A car seat is pushed along its rail by this screw, through a nut with an 11 x 3 mm trapezoidal thread. Positions run from the gearbox's front face, negative outwards. The tip is a 6 mm journal in the rail from −298 to −287, and an M8 stop nut seats at −276. The nut's middle travels out to −251. Inwards, the screw passes an 11.4 mm hole and runs in a 10 mm bush from 3.8 to 8.8 and a 5 mm bush from 31.7 to 36.7. Between them sit a gear wheel with an 8.5 mm bore from 13 to 22.5, and an M8 x 1 nut 3.7 to 4 mm high, on which a 5 mm thrust washer must lie flat. A stall brings 2.5 kN and 2.8 N m. The thread runs greased, in cabin dust. Yearly need: 200,000.

Buckling sets the core. With the nut 257 mm from the front bush, an 8 mm root bears π² x 206,000 x 201 / 257² = 6.2 kN, against 2.5 kN at a stall. C45 bar of 11 mm gives that root under the thread.

Both ends are turned close to the collet, and the thread is then cut against the tailstock. It runs out into a 7.9 mm neck, which ends where the front bush begins.

From there, but for a relief groove, the diameters only step down, so everything slides on from the short end: a 9.97 mm journal, the wheel's seat 0.04 mm over its bore, the M8 x 1 thread and a 4.97 mm journal. The wheel stops against the shoulder at 13. The small thread ends 3.6 mm past the wheel, inside even the lowest nut, so the thrust washer lies on the nut.

At the far end the stop nut seats on a square 10.4 mm shoulder. The 6.2 mm relief beside it sees 2,500 / 30.2 = 83 MPa from a stall.

The model, in build123d:

```python
"""Lead screw."""

import math
from build123d import *

HOUSING_L, COVER_T = 29, 4.5
SCREW_D, LEAD, THREAD_ROOT_D, THREAD_ROOT_W, THREAD_ANGLE = 11, 3, 8, 1.3, 30
TIP_X, TIP_D, SHOULDER_X, SHOULDER_D, SHOULDER_L = -298, 6, -276, 10.4, 4
STOP_THREAD, STOP_THREAD_L = 8, 11
STOP_RELIEF_D, STOP_RELIEF_L = 6.2, 2
RELIEF, RELIEF_CHAMFER = (0.3, 3.8), 1.2  # run-out of the cut thread, inside the cover
WHEEL = (13, 22.5)
WHEEL_BORE = 8.5
WHEEL_THREAD = 8
WHEEL_NUT_H = 4
WHEEL_RELIEF_D = 6.7
WHEEL_RELIEF = (20, 22)
WHEEL_THREAD_L = 3.6  # from the wheel's face; it ends inside the thinnest nut, 3.7 high, so that the thrust washer lies on the nut
PRESS, RUN = 0.04, 0.03  # interference and running play, on a diameter
BUSH_L = 5
LEAD_IN = 0.3
FRONT_JOURNAL_D = 10
REAR_JOURNAL_D = 5
RACE_T = 1
NEEDLE_D = 2
THRUST_H = NEEDLE_D + 2 * RACE_T
CONE_H = 0.85
SHIM_T = 0.1  # as picked for the tallest wheel nut
REAR_THRUST_X = WHEEL[1] + WHEEL_NUT_H
REAR_X = COVER_T + HOUSING_L
CONE_SEAT = REAR_THRUST_X + THRUST_H + SHIM_T + CONE_H - REAR_X  # from the rear cover's face
SCREW_END_X = REAR_X + CONE_SEAT + BUSH_L
CUT = Mode.SUBTRACT


def half_section(*points, plane=Plane.XZ):
    """The (radius, height) outline of a round piece; a third number rounds that corner."""
    with BuildSketch(plane) as section:
        with BuildLine():
            Polyline(*[point[:2] for point in points], close=True)
        make_face()
        for r, z, blend in (point for point in points if len(point) == 3):
            fillet(section.vertices().sort_by_distance((r, z))[0], blend)
    return section.sketch


def thread_groove(root_d, mouth_d, root_w, angle, lead):
    """One right-handed turn of a groove about z."""
    mouth_w = root_w + abs(mouth_d - root_d) * math.tan(math.radians(angle / 2))
    with BuildPart() as groove:
        with BuildLine() as path:
            Helix(lead, lead, root_d / 2)
        section = half_section((root_d / 2, -root_w / 2), (mouth_d / 2, -mouth_w / 2), (mouth_d / 2, mouth_w / 2), (root_d / 2, root_w / 2))
        sweep(section, path.line, is_frenet=True)
    return groove.part


def screw_end():
    """The wheel's end of the screw, from its tip on: rear journal, the nut's thread, the wheel's knurled seat and the front journal."""
    rear, thread, seat, front = (REAR_JOURNAL_D - RUN) / 2, WHEEL_THREAD / 2, (WHEEL_BORE + PRESS) / 2, (FRONT_JOURNAL_D - RUN) / 2
    thread_end = WHEEL[1] + WHEEL_THREAD_L
    return [(rear - LEAD_IN, SCREW_END_X), (rear, SCREW_END_X - LEAD_IN), (rear, thread_end), (thread - 0.6, thread_end), (thread, thread_end - 0.6),
            (thread, WHEEL_RELIEF[1]), (WHEEL_RELIEF_D / 2, WHEEL_RELIEF[1]), (WHEEL_RELIEF_D / 2, WHEEL_RELIEF[0]),
            (seat - 0.2, WHEEL_RELIEF[0]), (seat, WHEEL_RELIEF[0] - 0.6), (seat, WHEEL[0]), (front - 0.1, WHEEL[0]), (front, WHEEL[0] - 0.5), (front, RELIEF[1])]


def screw_blank():
    """z = 0 is the gearbox's front face; the long threaded end points to -z."""
    r, stop, neck, tip = SCREW_D / 2, STOP_THREAD / 2, THREAD_ROOT_D / 2 - 0.05, TIP_D / 2
    stop_x = SHOULDER_X - STOP_THREAD_L
    with BuildPart() as blank:
        revolve(half_section(
            (0, TIP_X), (tip - 0.5, TIP_X), (tip, TIP_X + 0.5), (tip, stop_x), (stop, stop_x + 1),
            (stop, SHOULDER_X - STOP_RELIEF_L), (STOP_RELIEF_D / 2, SHOULDER_X - STOP_RELIEF_L), (STOP_RELIEF_D / 2, SHOULDER_X),
            (SHOULDER_D / 2, SHOULDER_X), (r, SHOULDER_X + SHOULDER_L), (r, RELIEF[0] - RELIEF_CHAMFER), (neck, RELIEF[0]), (neck, RELIEF[1]),
            *reversed(screw_end()), (0, SCREW_END_X)), Axis.Z)
    return blank.part


groove = thread_groove(THREAD_ROOT_D, SCREW_D + 0.4, THREAD_ROOT_W, THREAD_ANGLE, LEAD)
with BuildPart() as screw:
    add(screw_blank(), rotation=(0, 0, 90))
    with Locations(*[Location((0, 0, z - 0.4 * LEAD), -0.4 * 360) for z in range(SHOULDER_X, LEAD, LEAD)]):
        add(groove, mode=CUT, clean=False)

result = screw.part
```
